This is the column of a laboratory mixer. A sliding clamp on it carries the motor at the height the user chooses.

- Foot: stands on an 8 mm steel plate with a 10.5 mm hole. An M10 × 25 bolt comes up through the hole, on a 2 mm washer.
- Clamp: a 90 degree V-jaw for rods up to 16 mm, gripping 26 mm of length, with an M8 screw pressing opposite at up to 1,560 N.
- The clamp's middle must travel from 322 to at least 680 mm above the plate, fully gripped.
- Load: 45 N, up to 223 mm in front of the column.
- Lean at the top: under 6 mm.
- Top no more than 830 mm above the plate.
- Often moved, splashed and wiped with ethanol.
- Yearly need: 1,000.

The load bends the column with 45 × 223 = 10,000 N mm, the same all the way down. I take the largest rod the jaw accepts, 16 mm. With the clamp at the top it leans about 10,000 × 735² / (2 × 193,000 × 3,217) = 4.4 mm.

A length of 748 mm lets the clamp's middle rise to 735 mm with its whole jaw on the rod, which leaves some height in hand.

The material is solid 304 bar, turned and polished. The jaw and screw would scrape through paint, and bare mild steel would rust.

The foot is drilled 8.5 mm to a depth of 23 mm and threaded M10 for 18 mm. The bolt enters 15 mm, so it cannot bottom. At this hollow section the stress is 10,000 / 341 = 29 MPa. The foot has only a 0.3 mm chamfer, to keep its seat wide; the top has 1 mm, which leads the clamp on.

The part in CadQuery (millimetres):

```python
"""Upright."""

import cadquery as cq

ROD_D = 16
UPRIGHT_L = 748

result = (
    cq.Workplane("XY")
    .circle(ROD_D / 2)
    .extrude(UPRIGHT_L)
    .faces("<Z")
    .chamfer(0.3)
    .faces(">Z")
    .chamfer(1)
    .faces("<Z")
    .workplane(origin=(0, 0, 0))
    .cboreHole(8.5, 10, 18, depth=23)
)
```
